This part hangs a 2.4 kg servo motor under a robot's shoulder drive and lets its belt be tensioned. Datum: shoulder axis x = y = 0, rear +y; z 0 is the fixed face above, against which the part is clamped.

That face has M6 threads at (±43, 6) and (±42, −29), and 6 mm guide pins at (±45, 22) that stand 10 mm down. The motor sits at (0, 65), shaft up: 80 mm square, pilot 70 mm, flange 8 mm thick, four M6 x 14 from below on a 90 mm circle at 45°. It must move 2 mm either way along y against 260 N of belt pull, and be set finely from behind.

A cable bundle, 28 mm wide over its grommet, runs down the axis. The part must come off without unplugging it. A cable bracket hangs below on M4 screws at (±45, −43) and (±45, −11.5).

Everything enters through an opening 108 mm wide; the rear wall is at y 116. Make 400 a year.

All the interfaces lie in one plane, so a flat plate does the job: S235, laser-cut, then drilled and tapped in a jig and zinc plated.

The thickness is 8 mm. The motor's M6 x 14 screws pass its 8 mm flange and get 6 mm of thread, with their tips 2 mm below the sliding face. The same thickness leaves 2 mm of steel on each side of the M4 jack screws in the plate's edge.

Clamp screws and guide pins run in slots with 4 mm of travel along y. The pin slots are only 0.3 mm wider than the pins, which keep the plate from shifting sideways. They don't keep it from turning, so the two jack screws are turned by equal amounts to hold the motor square. Each jack screw enters from a step at y 36 and pushes on its pin, which moves the motor back.

A slot 32 mm wide, open to the front, lets the plate pass the cables. The front part is 104 mm wide and goes through the opening; behind the step the plate narrows to 82 mm, just over the motor's width.

The part in FreeCAD (millimetres):

```python
"""Shoulder motor plate. Here z = 0 is its underside, on which the motor bears; its top, at z = 8, is clamped to the fixed face (the brief's z 0)."""

import math
import FreeCAD as App
import Part
from FreeCAD import Vector

DOWN = (0, 0, -1)
CLEAR = {3: 3.4, 4: 4.5, 5: 5.5, 6: 6.6, 8: 9}


def ring(r, count, first=0):
    return [(r * math.cos(a), r * math.sin(a)) for a in (math.radians(first + k * 360 / count) for k in range(count))]


def paired(*points):
    """Each point and its mirror image across the X axis."""
    return [(x, side * y) for x, y in points for side in (1, -1)]


def both_sides(*points):
    """Each point and its mirror image across the Y axis."""
    return [(side * x, y) for x, y in points for side in (1, -1)]


def level(points, z, about=(0, 0)):
    return [(x + about[0], y + about[1], z) for x, y in points]


def drill(shape, groups):
    """Cuts groups of holes (places, way, diameter, depth) into a shape."""
    return shape.cut([
        Part.makeCylinder(d / 2, depth, Vector(*place), Vector(*way))
        for places, way, d, depth in groups
        for place in places
    ])


def outline(points):
    """A polygon; the third number rounds that corner."""
    corners = [Vector(x, y, 0) for x, y, r in points]
    rounds = []
    for i, (x, y, r) in enumerate(points):
        corner = corners[i]
        back = (corners[i - 1] - corner).normalize()
        ahead = (corners[(i + 1) % len(corners)] - corner).normalize()
        half_angle = back.getAngle(ahead) / 2
        reach = r / math.tan(half_angle)
        middle = (back + ahead).normalize() * (r / math.sin(half_angle) - r)
        rounds.append((corner + back * reach, corner + middle, corner + ahead * reach))
    edges = []
    for i, (start, middle, end) in enumerate(rounds):
        edges.append(Part.Arc(start, middle, end).toShape())
        edges.append(Part.LineSegment(end, rounds[(i + 1) % len(rounds)][0]).toShape())
    return Part.Face(Part.Wire(edges))


SERVO_750 = {"side": 80, "pilot": 70, "circle": 90, "screws": 4}


def servo_screws(servo):
    return ring(servo["circle"] / 2, servo["screws"], -45)


REAR_HALF = 54
BELL_TAPS = both_sides((43, 6), (42, -29))
GUIDE_PINS = both_sides((45, 22))
GUIDE_D = 6
JACK_FACE = 36
SHOULDER_MOTOR, SHOULDER_PLATE_T, SLOT_PLAY = (0, 65), 8, 4

BRACKET_FEET = [(-43, 45), (-11.5, 45)]
FOOT_W = 12


def slotted(shape, places, width):
    """Cuts slots that run along Y through the plate."""
    r, h = width / 2, SLOT_PLAY / 2
    slots = []
    for x, y in places:
        a, b = Vector(x + r, y - h, 0), Vector(x + r, y + h, 0)
        c, d = Vector(x - r, y + h, 0), Vector(x - r, y - h, 0)
        wire = Part.Wire([
            Part.LineSegment(a, b).toShape(),
            Part.Arc(b, Vector(x, y + h + r, 0), c).toShape(),
            Part.LineSegment(c, d).toShape(),
            Part.Arc(d, Vector(x, y - h - r, 0), a).toShape(),
        ])
        slots.append(Part.Face(wire).extrude(Vector(0, 0, SHOULDER_PLATE_T)))
    return shape.cut(slots)


SHOULDER_PLATE_FEET = [(y, x) for x, y in paired(*BRACKET_FEET)]
HARNESS_SLOT = 16  # half its width; open in front, so that the plate comes off and a new belt passes over the harness
SHOULDER_PLATE_HOLES = [
    # motor screws
    (level(servo_screws(SERVO_750), SHOULDER_PLATE_T, SHOULDER_MOTOR), DOWN, 6, SHOULDER_PLATE_T),
    # bracket screws
    (level(SHOULDER_PLATE_FEET, SHOULDER_PLATE_T), DOWN, 4, SHOULDER_PLATE_T),
    # jack screws
    ([(x, JACK_FACE, SHOULDER_PLATE_T / 2) for x, y in GUIDE_PINS], (0, -1, 0), 4, 10),
]


def shoulder_plate_blank():
    half, waist = REAR_HALF - 2, SERVO_750["side"] / 2 + 1
    front, back = BRACKET_FEET[0][0] - FOOT_W / 2 - 1, SHOULDER_MOTOR[1] + SERVO_750["side"] / 2 + 3
    side = [(HARNESS_SLOT, HARNESS_SLOT, 12), (HARNESS_SLOT, front, 3), (half, front, 6), (half, JACK_FACE, 1), (waist, JACK_FACE, 0.5), (waist, back, 6)]
    blank = outline(side + [(-x, y, r) for x, y, r in side[::-1]]).extrude(Vector(0, 0, SHOULDER_PLATE_T))
    blank = blank.cut(Part.makeCylinder((SERVO_750["pilot"] + 0.3) / 2, SHOULDER_PLATE_T, Vector(*SHOULDER_MOTOR, 0)))
    return slotted(slotted(blank, BELL_TAPS, CLEAR[6]), GUIDE_PINS, GUIDE_D + 0.3)


result = drill(shoulder_plate_blank(), SHOULDER_PLATE_HOLES)
Part.show(result)
```
